We need the upper of two plates that hold a crop sprayer's four arms. Datum is the body's centre, y to the rear.

- **Arm clamps:** on each 45° diagonal, M3 screws at 61 and 122 mm out, one on the line and one 18.5 mm to each side. A 154 N lift at a rotor pushes the outer clamp up with 1,160 N and pulls the inner one down with 1,005 N.
- **Spacers, M3:** (±32, ±116), (±82, 8), and (±27, ±83), where a deck is screwed on top.
- **Power board below:** 64 × 148 mm, 34 mm wide at its ends. It and its plugs must come out upwards. Freed plugs, 16 mm wide, reach 51.1 mm along the diagonals and 90.5 mm to front and rear.
- **Battery socket screws below:** (±16, 112), driven from above.
- **Canopy:** its inside is a 224 × 276 mm outline with 55 mm corner cuts, moved in 4 mm.

300 a year, outdoors.

The plate has to carry the clamps and still let a whole circuit board through its middle. I laser-cut it from 7075-T6 and anodise it; it is flat, so it needs no tool. It is 3 mm thick because the hatch removes so much of it.

The hatch is a 102 mm square with 29 mm corner cuts, joined to a slot 44 × 206 mm. The cuts lie 51.6 mm out on the diagonals, so a drive's plug just clears when it is drawn off its socket. That leaves 7.7 mm of metal to the inner clamps' holes; the slot's sides come closer, and leave 6.4 mm to the nearest of them. The slot passes the board's narrow ends and the front and rear plugs. Inside corners have a 6 mm radius.

All M3 holes are 3.4 mm. Two 8 mm holes let a driver reach the battery socket's screws. The outline is 213 × 265 mm and follows the canopy's cut corners, with room to drop the canopy over it.

The model, in OpenSCAD:

```openscad
// Top plate.

$fn = 96;

M3_CLEAR = 3.4;
ARM_ANGLES = [-45, 45, 135, 225];  // from x towards y, which points to the rear
TOP_T = 3;  // thicker, for its hatch
// the canopy's rim: half sizes, corner cut, radius
BODY_X = 112;
BODY_Y = 138;
BODY_CORNER = 55;
BODY_R = 14;
DECK_MARGIN = -5.5;
CLAMP_AT = [61, 122];  // along the arm
CLAMP_BOLTS = 18.5;
SPACERS = [for (x = [-32, 32], y = [-116, 116]) [x, y], [-82, 8], [82, 8]];
// the board and its plugs are reached through a hatch under the avionics deck
HATCH = 102;
HATCH_CORNER = 29;
HATCH_SLOT = [44, 206];
HATCH_R = 6;
DRIVER_HOLE = 8;
LID_SCREWS = [for (x = [-27, 27], y = [-83, 83]) [x, y]];
SOCKET_Y = 112;
SOCKET_SCREWS = 16;

module chamfered_rectangle(x, y, corner) {
    hull() {
        square([x - 2 * corner, y], center = true);
        square([x, y - 2 * corner], center = true);
    }
}

module body_outline(margin) {
    offset(r = BODY_R + margin)
        offset(delta = -BODY_R)
            chamfered_rectangle(2 * BODY_X, 2 * BODY_Y, BODY_CORNER);
}

module hatch() {
    // inner corners, then outer corners
    offset(r = -HATCH_R) offset(delta = HATCH_R)
        offset(r = HATCH_R) offset(delta = -HATCH_R)
            union() {
                chamfered_rectangle(HATCH, HATCH, HATCH_CORNER);
                square(HATCH_SLOT, center = true);
            }
}

module clamp_holes() {
    for (a = ARM_ANGLES, r = CLAMP_AT, y = [-CLAMP_BOLTS, 0, CLAMP_BOLTS])
        rotate(a) translate([r, y]) circle(d = M3_CLEAR);
}

linear_extrude(height = TOP_T)
    difference() {
        body_outline(DECK_MARGIN);
        clamp_holes();
        for (p = concat(SPACERS, LID_SCREWS))
            translate(p) circle(d = M3_CLEAR);
        for (x = [-SOCKET_SCREWS, SOCKET_SCREWS])
            translate([x, SOCKET_Y]) circle(d = DRIVER_HOLE);
        hatch();
    }
```
